We need the left half of a hollow, floating lure body, 110 to 130 mm long, shaped like a deep-bodied baitfish. Datum: tail x = 0, nose forward, y up, split at z = 0. The right half mirrors it; you choose how they locate.

- Lip: top face falls 24° forward from (115.5, −2.1). Behind that point it is 12 × 6.4 mm for 5.5 mm, then swells: 8.2 mm deep from 7.5 mm on, 16 mm wide at 9 mm and 18.6 mm wide at 18 mm, where it ends.
- Wire, 1.8 mm, on the split: leaves the lip 7.1 mm under its top face, drops at 45° and bends at 6.4 mm radius round (88.9, −12.2) and (71.1, −12.2), then rises at 5° towards the tail. Eyes at (80, −24.3) and (−0.9, −0.5); both strands at the tail eye fall 6° towards the tail; end turned up at x = 38.9. All other bends have 2.5 mm radius.
- An 8 mm ballast ball at the centre of each 6.4 mm bend; two loose 4 mm rattle balls.
- Stick-on eye, 7 mm, at (105.9, 6.2).

The halves share 5 N m from the lip. Expect water, teeth and rocks. Tools have no side actions. 20,000 a year.

With no side actions allowed, everything must draw square to the split. The shell is injection moulded in ABS, parted on the centre plane, with shallow relief outside, and the ribs, cups and seats inside opening towards the seam.

The wall is 1.8 mm, thickened to 2.3 mm at the rim to carry a tongue 0.8 mm wide and 0.6 mm high. The tongue locates the right half and stops short of the wire's eyes and the lip.

Six partitions, 1.1 mm thick at the seam, back the flank against teeth and leave a closed space for the rattle balls. Round cups hold the ballast and guide the wire, which crosses the ribs and wall in half-round grooves 2.2 mm across.

The lip's socket follows its swelling shape, so the lip cannot pull out forwards, and its roof and floor take the bending. Its mouth leans 3° where the mould shuts steel on steel. The eye sits in a shallow socket with a 7.3 mm floor.

CAD program (build123d, mm):

```python
"""Left shell."""

from functools import cache
from math import radians, tan
from build123d import *

STATIONS = [
    ((-2, 4.4), (-2, -9.2), 3.6),
    ((0.7, 4.7), (4, -8.9), 4),
    ((2.5, 4.5), (7.8, -8.7), 4.3),
    ((5, 5), (11, -8.5), 4.6),
    ((11, 6.4), (16, -8.2), 5.3),
    ((20, 8.5), (23, -8.1), 6.4),
    ((30, 10.5), (31, -8.5), 7.6),
    ((40, 12.4), (40, -9.4), 8.8),
    ((48, 13.9), (48, -10.9), 9.9),
    ((55, 15.1), (55, -12.9), 10.8),
    ((62, 16.1), (62, -15.5), 11.5),
    ((69, 16.9), (69, -18.8), 12.1),
    ((76, 17.4), (76, -21.9), 12.4),
    ((82, 17.5), (82, -21.8), 12.5),
    ((89, 17.1), (89, -19.3), 12.3),
    ((97, 15.8), (96, -16.2), 11.8),
    ((104, 13.3), (103, -12.5), 10.9),
    ((110, 10.5), (109, -8.5), 9.5),
    ((115, 8), (114, -3.8), 7.4),
    ((117.7, 7), (117, -0.7), 5.4),
    ((119.4, 5.8), (119.2, 1.7), 3),
    ((120, 4.5), (120, 3.5), 0.6),
]
FULLNESS = [(-1, 0), (-0.97, 1), (-0.75, 1.1), (0.75, 1.1), (0.97, 1), (1, 0)]  # poles of a section, with draft
TAIL_END, TAIL_LEAN, TAIL_ROUND = [(-0.2, 6), (1.9, -2.4), (6.3, -7.7), (10, -9.6)], (0.1, 0.05, 1), 0.9
WALL, RIM, RIB, DRAFT = 1.8, 2.3, 1.1, 0.6  # the wall thickens to RIM at the seam
TONGUE_W, TONGUE_H, GAP = 0.8, 0.6, 0.15  # GAP is the play a side in moulded fits
VEE_H, RUN_OUT = 0.9, 1.3
CREASES = [
    ([(88, 12), (82.3, 5), (79.3, -3), (82.5, -10), (91, -14.7)], 0.6, 1.4, 6),  # gill cover
    ([(93.5, 10), (90.5, 3.5), (89.2, -2.5), (91.3, -7.7), (96.5, -12.8)], 0.5, 1.3, 3),  # gill crease
    ([(92.8, 2), (92.3, -3.5), (95.3, -8), (101, -9.3)], 0.25, 1.8, 3),  # cheek
    ([(116.3, 6), (114.8, 2), (112.6, -0.8)], 0.3, 1.4, 2.4),  # mouth
]
FIN, FIN_H, FIN_BEVEL, FIN_ROUND = [(59.5, -8.4), (77, -17.3), (81.8, -12.4), (78.8, -8.4)], 0.4, 45, 3.5
RAY_FOCUS, RAY_SECTION = Vector(85, -9.5), (0.12, 0.9, 2.4)
RAYS = [(3, 11, 22), (7, 9, 19.5), (11, 8, 17), (16, 7, 15), (22, 6, 13.5), (29, 5, 12), (36, 5, 11)]  # angle, from, to
EYE_AT = Vector(105.9, 6.2)
EYE_D = 7
EYE_H = 1.7
EYE_SUNK = 0.7
ORBIT_R, ORBIT_W, ORBIT_H = 4.1, 1.4, 0.35
LIP_ROOT, LIP_ANGLE = Vector(115.5, -2.1), 24
LIP = Pos(LIP_ROOT) * Rot(Z=-LIP_ANGLE)
ROOT_L = 4.5
ROOT_T = 6.4
ROOT_W, TANG_L, TANG_W, TANG_T = 12, 18, 18.6, 8.2
CHIN, HEEL = -5.5, -7.5  # behind the chin's wall the tang deepens to take in both strands
DOVETAIL = [(CHIN, ROOT_W / 2), (-9, 8)]  # and widens from flank to flank
WIRE_D, BEND_R = 1.8, 2.5
TAIL_EYE, TAIL_TILT, BELLY_EYE, TOW_AT, TOW_H = Vector(-0.9, -0.5), 6, Vector(80, -24.3), 46, 1.8
TAIL, TOW_EYE = Pos(TAIL_EYE) * Rot(Z=TAIL_TILT), (LIP * Pos(TOW_AT, TOW_H)).position
UPPER_STRAND, LOWER_STRAND = -5.2, -7.1  # under the lip's top face
GROOVE = WIRE_D + 0.4
TAG_AT, TAG_L, FOOT_AT, FOOT_L = -9, 2.2, 38, 0.8  # its ends, hooked into the tang and behind a partition
WRAP_R, FRONT_SLOPE, REAR_SLOPE = 6.4, 45, 5  # its runs down to the ballast cups, which it wraps
BALLAST_D, BALLAST_Y, CUP_D = 8, -12.2, 11  # the balls lie on the belly's wall, each side of the hanger
BALLAST = [Vector(BELLY_EYE.X + side * (BEND_R + WRAP_R), BALLAST_Y) for side in (-1, 1)]
TAIL_RIB, RATTLE_RIB = 10, 50
PAD_Y, PAD_L, PAD_H = -20, 16, 2.8  # a level floor, which beds the belly hanger
POCKET_L, GLUE_LINE = TANG_L + 0.3, 0.2  # the socket takes the tang and its gate scar
MOUTH, MOUTH_GAP = [(-3.7, -ROOT_T), (-1.5, 0)], 0.5  # just under the skin, its glue line widens at the seam
SHUT_OFF, PLUG_L = 3, 4  # lean of that mouth and of the core's plug, which runs on and shuts on the cavity
SEAM_BREAKS = [(TAIL_EYE, 15), (BELLY_EYE, 7), (LIP * Pos(-RIM, -TANG_T / 2), 6.5)]  # plain lands: centre, radius
STANDING, TOP_LEFT = (Align.CENTER, Align.CENTER, Align.MIN), (Align.MIN, Align.MAX)


def section(back, belly, half_width):
    """Half a cross section. It leans toward the middle of the body, which drafts the ends."""
    middle, up = (Vector(back) + Vector(belly)) / 2, (Vector(back) - Vector(belly)) / 2
    out = Vector(0, 0, half_width).rotate(Axis.Y, 3 * DRAFT * (1 - 2 * middle.X / STATIONS[-1][0][0]))
    return closed(Edge.make_bezier(*[middle + up * u + out * v for u, v in FULLNESS]))


def closed(curve):
    """The face between a curve and its chord."""
    return Face(Wire([curve, Edge.make_line(curve @ 1, curve @ 0)]))


def rod(path, diameter):
    """Round wire along a path."""
    with BuildPart() as wire:
        with BuildSketch(Plane(path @ 0, z_dir=path % 0)):
            Circle(diameter / 2)
        sweep(path=path)
    return wire.part


@cache
def plain_body():
    """The right half of the body, solid and smooth."""
    with BuildPart() as body:
        loft([section(*station) for station in STATIONS])
        with BuildSketch():  # slanted tail end
            with BuildLine():
                end = Spline(TAIL_END)
                aft = Vector(-end.length, 0)
                Polyline(end @ 1, end @ 1 + aft, end @ 0 + aft, end @ 0)
            make_face()
        extrude(amount=end.length, dir=TAIL_LEAN, mode=Mode.SUBTRACT)
        fillet(body.faces().sort_by(Axis.X)[0].edges().sort_by(Axis.Z)[-1], TAIL_ROUND)
    return body.part


def flank(at):
    """The plane that touches the flank over a point of the centre plane."""
    point, normal = max(plain_body().find_intersection_points(Axis(at, (0, 0, 1))), key=lambda hit: hit[0].Z)
    return Plane(point, z_dir=normal)


def crease(points, depth, ahead, behind):
    """A cutter: a rounded vee that follows the flank and runs out at both ends."""
    line, vees = Edge.make_spline([Vector(p) for p in points]), []
    for t in [i / 8 for i in range(9)]:
        skin, sunk = flank(line @ t), depth * (1 - RUN_OUT * (2 * t - 1) ** 4)
        across = skin.z_dir.cross(line % t).normalized()
        poles = [(ahead, VEE_H), (VEE_H / 9, -VEE_H / 3), (0, -VEE_H / 3), (-behind, VEE_H)]
        vees.append(closed(Edge.make_bezier(*[skin.origin + across * u + skin.z_dir * (v - sunk) for u, v in poles])))
    with BuildPart() as cutter:
        loft(vees)
    return cutter.part


def pectoral_fin():
    """A bevelled panel that stands evenly proud of the flank, with a fan of rays."""
    tip, low, front, high = [flank(corner).origin for corner in FIN]
    base = Plane(tip, z_dir=(low - tip).cross(high - tip)).offset(-WALL / 2)
    with BuildPart() as fin:
        with BuildSketch(base):
            Polygon(*[tuple(base.to_local_coords(corner))[:2] for corner in (tip, low, front, high)], align=None)
            offset(amount=WALL / 2 * tan(radians(FIN_BEVEL)), kind=Kind.INTERSECTION)
            fillet(vertices().sort_by_distance((0, 0))[1:], FIN_ROUND)  # all corners but the tip
        extrude(amount=WALL + 2 * FIN_H, taper=FIN_BEVEL)
        add(plain_body().moved(Pos(Z=FIN_H)), mode=Mode.INTERSECT)
        for angle, *reach in RAYS:
            ray = [RAY_FOCUS - Vector(r, 0).rotate(Axis.Z, angle) for r in reach]
            add(crease(ray, *RAY_SECTION).moved(Pos(Z=FIN_H)), mode=Mode.SUBTRACT)
    return fin.part


def orbit():
    """A soft ridge that follows the flank round the eye."""
    humps = []
    for angle in range(0, 360, 20):
        out = Vector(-1, 0).rotate(Axis.Z, angle)
        points = [flank(EYE_AT + out * (ORBIT_R + r)).origin + Vector(0, 0, h)
                  for r, h in [(-ORBIT_W, -ORBIT_H / 2), (0, ORBIT_H), (ORBIT_W, -ORBIT_H / 2)]]
        humps.append(closed(Edge.make_spline(points, parameters=[0, 1, 2])))
    with BuildPart() as ridge:
        loft(humps + humps[:1])
    return ridge.part


def eye_seat():
    return flank(EYE_AT).offset(-EYE_SUNK)


@cache
def sculpted_body():
    """The right half of the body, solid, with its relief."""
    with BuildPart() as body:
        add(plain_body())
        for line in CREASES:
            add(crease(*line), mode=Mode.SUBTRACT)
        add(pectoral_fin())
        add(orbit())
        with Locations(eye_seat()):  # dished socket for a stock 7 mm eye
            Cone(EYE_D / 2 + GAP, EYE_D / 2 + EYE_H, EYE_H, align=STANDING, mode=Mode.SUBTRACT)
    return body.part


def inset(points, by):
    """The inner points of an outline, each moved square to it, to its left."""
    points = [Vector(p) for p in points]
    return [p + (b - a).normalized().rotate(Axis.Z, 90) * by for a, p, b in zip(points, points[1:], points[2:])]


@cache
def air_space():
    backs, bellies, widths = zip(*STATIONS[1:-1])  # leaves a wall at the tail and the snout
    with BuildPart() as space:
        loft([section(*row) for row in zip(inset(backs, -RIM), inset(bellies, RIM), [w - WALL for w in widths[1:]])])
    return space.part


def seam_band(width):
    """A band along the middle of the rim."""
    inner = air_space().faces().sort_by(Axis.Z)[0].outer_wire()
    sides = [inner.offset_2d((RIM + w) / 2).edges() for w in (width, -width)]
    outside, inside = [Wire([Edge.make_spline([e @ (i / 40) for i in range(41)]) for e in side]) for side in sides]
    return Face(outside, [inside])


def corner(line, ball, slope):
    """The centre of the bend that leads onto a cup at a slope; it lies on the x axis of line."""
    return line.x_axis.intersect((Pos(ball) * Rot(Z=slope) * Pos(0, WRAP_R - BEND_R)).x_axis)


KNEE = corner(LIP * Pos(0, LOWER_STRAND - BEND_R), BALLAST[1], FRONT_SLOPE)
KINK = corner(TAIL * Pos(0, -2 * BEND_R), BALLAST[0], -REAR_SLOPE)
FOOT = (TAIL * Pos(FOOT_AT, 2 * BEND_R)).position
PARTITIONS = [TAIL_RIB, KINK.X, FOOT.X + RIB / 2, RATTLE_RIB, *(ball.X for ball in BALLAST)]
BENDS = [  # centre, radius, angle (anticlockwise)
    ((LIP * Pos(TAG_AT + BEND_R, UPPER_STRAND + BEND_R)).position, BEND_R, 90),
    ((LIP * Pos(TOW_AT - 2 * BEND_R, UPPER_STRAND + BEND_R)).position, BEND_R, 90),
    (TOW_EYE, BEND_R, -180),
    ((LIP * Pos(TOW_AT, LOWER_STRAND + BEND_R)).position, BEND_R, -90),
    (KNEE, BEND_R, LIP_ANGLE + FRONT_SLOPE),
    (BALLAST[1], WRAP_R, 90 - FRONT_SLOPE), (BELLY_EYE, BEND_R, -180), (BALLAST[0], WRAP_R, 90 - REAR_SLOPE),
    (KINK, BEND_R, REAR_SLOPE + TAIL_TILT), (TAIL_EYE, BEND_R, -180), (FOOT, BEND_R, 90 - TAIL_TILT),
]


def wire_path():
    """From its tag in the tang out to the tow eye, and back by the belly hanger and the tail hanger to its foot."""
    at, heading = (LIP * Pos(TAG_AT, UPPER_STRAND + BEND_R + TAG_L)).position, -LIP.y_axis.direction
    with BuildLine() as path:
        for centre, radius, angle in BENDS:
            straight = Line(at, at + heading * (centre - at).dot(heading))
            bend = JernArc(straight @ 1, heading, radius, angle)
            at, heading = bend @ 1, bend % 1
        Line(at, at + heading * FOOT_L)
    return path.wire()


def tang(length):
    """The tang's outline from the side, and from above."""
    side = [(-length, 0), (-length, -TANG_T), (HEEL, -TANG_T), (CHIN, -ROOT_T)]
    half = [(ROOT_L, ROOT_W / 2), *DOVETAIL, (-length, TANG_W / 2)]
    return side, half + [(x, -z) for x, z in reversed(half)]


def tang_seat():
    """Half of the socket: the tang with a glue line all round, and a mouth that leans for the mould's shut-off."""
    side, plan = tang(POCKET_L)
    with BuildPart() as seat:
        with BuildSketch():
            Polygon(*side, *MOUTH, align=None)
            offset(amount=GLUE_LINE, kind=Kind.INTERSECTION)
        extrude(amount=TANG_W, taper=DRAFT)
        with BuildSketch():
            Polygon(*reversed(MOUTH), (PLUG_L, -ROOT_T), (PLUG_L, 0), align=None)
            offset(amount=MOUTH_GAP, kind=Kind.INTERSECTION)
        extrude(amount=TANG_W, taper=SHUT_OFF)
        with BuildSketch(Plane.XZ):
            Polygon(*plan, align=None)
            offset(amount=GAP, kind=Kind.INTERSECTION)
        extrude(amount=2 * TANG_T, both=True, mode=Mode.INTERSECT)
    return LIP * seat.part


@cache
def hollow():
    """What is cored out of either shell: compartments between ribs, and seats for tang, ballast and wire."""
    _, depth, half_width = plain_body().bounding_box().size
    wall = GLUE_LINE + RIB
    with BuildPart() as cored:
        add(air_space())
        with BuildSketch():  # ballast cups, the rib that ties them, partitions and pad
            with Locations(BALLAST):
                Circle(CUP_D / 2)
                Circle(BALLAST_D / 2 + 2 * GAP, mode=Mode.SUBTRACT)
            with Locations((BELLY_EYE.X, BALLAST_Y)):
                Rectangle(BALLAST[1].X - BALLAST[0].X + CUP_D - RIB, RIB)
            with Locations([(x, 0) for x in PARTITIONS]):
                Rectangle(RIB, depth)
            with Locations((BELLY_EYE.X, PAD_Y)):
                Rectangle(PAD_L, PAD_H)
        with BuildSketch(LIP * Pos(-POCKET_L - wall, wall)):  # walls of the lip's socket
            Rectangle(2 * POCKET_L, TANG_T + 2 * wall, align=TOP_LEFT)
        extrude(amount=half_width, taper=-DRAFT, mode=Mode.SUBTRACT)
        add(tang_seat())
        with Locations(BALLAST):
            Sphere(BALLAST_D / 2 + GAP, rotation=(0, 0, 45))
        add(rod(Wire(wire_path().order_edges()[8:]), GROOVE))  # half-round groove, from the lower strand on
    return cored.part


@cache
def half_shell():
    return sculpted_body() - hollow()


def tongue(play=0):
    """It stands on the left shell's rim and stops short of the hangers and the lip. With play, it is the groove."""
    with BuildPart() as ridge:
        with BuildSketch():
            add(seam_band(TONGUE_W + 2 * play))
            for centre, radius in SEAM_BREAKS:
                with Locations(centre):
                    Circle(radius - play, mode=Mode.SUBTRACT)
        extrude(amount=TONGUE_H + play)
    return ridge.part


with BuildPart() as shell:
    add(half_shell().mirror(Plane.XY))
    add(tongue())

result = shell.part
```
